**Rear wing of a toy racer, built on an 8 mm grid**

- Stands on four upright friction pins, 16 and 24 mm to each side of the middle. Their shanks are 4.96 mm and rise 7.85 mm from the mounting plane. Their 5.3 mm lips must open above the hole. Their collars are 5.9 mm wide and stand 0.8 mm above that plane.
- The cab's flanks end 10 mm ahead of the pins' line.
- The tracks' inner edges are 45 mm from the middle, and the wing should stay between them.
- Children will want to pin more pieces to its rear edge and its tips, with the same pins.
- They will also pick the toy up by one wing tip: 5 N.
- It needs a curved upper surface that reads as a wing from above.
- 100,000 a year, indoor use.

Lifting by a tip governs the mounting. With the far outer pin as pivot, the near outer pin would carry 5 N x 68 / 48 = 7 N if it held alone; four pins share it.

The wing is one ABS moulding, 87.8 mm wide, with a curved skin, 1.4 mm thick at its front and rear edges and 1.25 mm between them. Under its front edge are two short rails with upright holes at 16, 24 and 32 mm. The skin is open above these rails, so the mould can form the holes and the pins' lips have room.

A second rail lies 16 mm behind and 8 mm higher. It has nine holes facing the rear, and each wing tip has two more. Slides form these. Closed behind, holes 6.4 and 7 mm deep would stop a 7.85 mm shank 1.35 and 0.75 mm short, and its lips couldn't open. Deepening alone doesn't help at the rear, where the rail is only 7.8 mm thick. So each of these holes opens into a slot across its inner end, raised from below past the hole and reaching from 6.9 to 8 mm in from the face. The slot is 5.5 mm wide and round at the top, 2.75 mm from the hole's middle, as a pin's lips reach 2.65 mm. The corners of a square top, 3.9 mm out, would break through the tips' round bosses, whose radius is 3.85 mm.

The rear slots notch the rail's front face and leave 2.4 mm of it between them. The skin's underside lies only 2.2 mm above these holes' middle, so the slots run up into it and leave 0.8 mm of skin. The front slots at the tips part the bosses from the rails below; where they meet the rails, under the edge of the skin's openings, only 1.15 mm of ABS is left above. The two 1 mm walls beside each slot, 3.9 mm high, take a tip's 5 N even alone, at 5 x 8 / (2 x 3.9² / 6) = 8 MPa.

The mould parts at the lower end of the skin's front edge, level with the middle of the front rails.

CAD program (CadQuery, mm):

```python
"""Wing. Span along x; the origin lies between the two short front rails, whose holes stand upright.
y points forward, and the mounting plane is at z = -4."""

import math
import cadquery as cq

PITCH = 8
BEAM_W, BEAM_T = 7.4, 7.8
HOLE_D, RECESS_D, RECESS_DEEP = 4.9, 6.2, 0.75
DRAFT, SHUT_OFF = 0.6, 6  # degrees: of a wall, and where the steel of one half of a mould shuts on the other


def turned(points):
    """A solid of revolution about z through (radius, z) points."""
    return cq.Workplane("XZ").polyline(points).close().revolve(360, (0, 0, 0), (0, 1, 0))


def pin_hole(length=BEAM_T, d=HOLE_D):
    """The room of a pin hole along z, with a recess at each mouth."""
    top, seat = length / 2, length / 2 - RECESS_DEEP
    half = [(d / 2 + 0.05, seat), (RECESS_D / 2 - 0.02, seat), (RECESS_D / 2, top + 0.1), (0, top + 0.1)]
    return turned([(d / 2, 0)] + half + [(r, -z) for r, z in reversed(half)])


def blind_hole(deep=PITCH - 0.9):
    """The room of a pin hole that enters at z = 0 and runs up z."""
    return turned([(0, -0.1), (RECESS_D / 2 + 0.02, -0.1), (RECESS_D / 2, 0.1 + RECESS_DEEP), (HOLE_D / 2 + 0.05, 0.1 + RECESS_DEEP), (HOLE_D / 2, deep), (0, deep)])


SKIN = 1.4
WING_SPAN, WING_REAR = 11 * PITCH - 0.2, (-2 * PITCH, PITCH)  # the rear rail, from the front one
WING_SKIN = [(3.2, 2.4), (-5.5, 9.6), (-16, 11.7)]
WING_SLOT, WING_HOLES = (12, 36), (2, 3, 4)
LIP_ROOM_D, LIP_ROOM_L = 5.5, 1.1  # the slot behind a rear or tip hole, in which a pin's 5.3 mm lips spread
LIP_ROOM_AT = PITCH - 1 + LIP_ROOM_L / 2  # its middle, from the plane on which the pin's collar is centred


def raised(x0, y0, x1, y1, low, high):
    """A rectangle raised from one height to another, narrowing by the draft."""
    return (
        cq.Workplane("XY", origin=(0, 0, low))
        .moveTo(x0, y0)
        .rect(x1 - x0, y1 - y0, centered=False)
        .extrude(high - low, taper=DRAFT)
    )


def wing_section(down=0):
    """What lies under the wing's skin, lowered by down, seen along the span."""
    front, middle, rear = [(y - down * lean, z - down * (1 - lean / 2)) for (y, z), lean in zip(WING_SKIN, (0.8, 0.4, 0))]
    return (
        cq.Workplane("YZ")
        .moveTo(*front)
        .threePointArc(middle, rear)
        .lineTo(rear[0], 0)
        .lineTo(front[0], 0)
        .close()
    )


def lip_room():
    """The slot behind a pin hole that runs along y through the origin: round above the hole, and open below."""
    r, low = LIP_ROOM_D / 2, -5
    return (
        cq.Workplane("XZ")
        .moveTo(-r, 0)
        .threePointArc((0, r), (r, 0))
        .lineTo(r + 0.05, low)
        .lineTo(-r - 0.05, low)
        .close()
        .extrude(PITCH / 2, both=True)
        .intersect(raised(-PITCH / 2, -LIP_ROOM_L / 2, PITCH / 2, LIP_ROOM_L / 2, low, PITCH / 2))
    )


def wing_rear_rooms():
    """The holes in the rear rail, and the slots that notch its front face behind them."""
    face, z = WING_REAR[0] - PITCH / 2, WING_REAR[1]
    hole, room = blind_hole().rotate((0, 0, 0), (1, 0, 0), -90), lip_room()
    holes = [hole.translate((k * PITCH, face, z)) for k in range(-4, 5)]
    return holes + [room.translate((k * PITCH, face + LIP_ROOM_AT, z)) for k in range(-4, 5)]


def wing_end_rooms(way):
    """The two holes in a wing tip, and the slots behind them."""
    face = WING_SPAN / 2 + 0.1
    hole = blind_hole().rotate((0, 0, 0), (0, 1, 0), -90 * way)
    room = lip_room().rotate((0, 0, 0), (0, 0, 1), 90)
    holes = [hole.translate((way * face, y, z)) for y, z in ((0, 0), WING_REAR)]
    return holes + [room.translate((way * (face - LIP_ROOM_AT), y, z)) for y, z in ((0, 0), WING_REAR)]


def wing_slots():
    """The two openings in the wing's skin, over the holes of its front rails; their rear edges lean."""
    inner, outer = WING_SLOT
    rear, high = -0.6 - BEAM_W / 2, 1.5 * PITCH
    right, left = [raised(x, -PITCH, x + outer - inner, 2 * PITCH, 2 * PITCH, BEAM_T / 2) for x in (inner, -outer)]
    return (
        cq.Workplane("YZ")
        .polyline([(rear, BEAM_T / 2), (PITCH, BEAM_T / 2), (PITCH, BEAM_T / 2 + high), (rear - high * math.tan(math.radians(SHUT_OFF)), BEAM_T / 2 + high)])
        .close()
        .extrude(outer + 1, both=True)
        .intersect(right.union(left))
    )


half, (slot_in, slot_out), (rear_y, rear_z) = WING_SPAN / 2, WING_SLOT, WING_REAR
r, top = BEAM_W / 2 + 0.15, BEAM_T / 2
rails = [(-(slot_in + slot_out) / 2, 0), ((slot_in + slot_out) / 2, 0)]

hollow = wing_section(SKIN).extrude(half, both=True)
for x in (slot_in - SKIN, -half - 1):
    hollow = hollow.cut(raised(x, -r - 0.3, x + half + 1 - slot_in + SKIN, PITCH, 2 * PITCH, 0))
wing = wing_section().extrude(half, both=True).cut(hollow).cut(wing_slots())

wing = wing.union(
    cq.Workplane("XY", origin=(0, 0, top))
    .pushPoints(rails)
    .rect(slot_out - slot_in + 1 - 2 * 0.4, 2 * r - 0.1 - 2 * 0.4)
    .offset2D(0.4)
    .extrude(-top, taper=-1)
)
wing = wing.union(
    cq.Workplane("XY")
    .pushPoints(rails)
    .slot2D(slot_out - slot_in - 0.2, 2 * r - 0.1)
    .extrude(-top, taper=1)
)
wing = wing.union(
    cq.Workplane("YZ", origin=(0, rear_y, rear_z))
    .polyline([(3.85, -3.7), (3.95, 3), (0, 3.7), (-3.2, 3.7), (-3.85, 3), (-3.9, 0), (-3.85, -3), (-3.2, -3.7)])
    .close()
    .extrude(slot_out, both=True)
)
for way in (1, -1):
    tip = (
        cq.Workplane("YZ", origin=(way * slot_out, 0, 0))
        .pushPoints([(0, 0), WING_REAR])
        .circle(r)
        .extrude(way * (half - slot_out))
    )
    web = (
        cq.Workplane("YZ", origin=(way * slot_out, 0, 0))
        .polyline([(rear_y, rear_z - 1), (-3, rear_z - 1.6), (-3, rear_z - 0.5), (-8, rear_z + 1.8), (rear_y, rear_z + 3)])
        .close()
        .extrude(way * (half - slot_out))
    )
    wing = wing.union(tip.union(web))
    for room in wing_end_rooms(way):
        wing = wing.cut(room)
for x in [way * k * PITCH for way in (1, -1) for k in WING_HOLES]:
    wing = wing.cut(pin_hole().translate((x, 0, 0)))
for room in wing_rear_rooms():
    wing = wing.cut(room)

result = wing
```
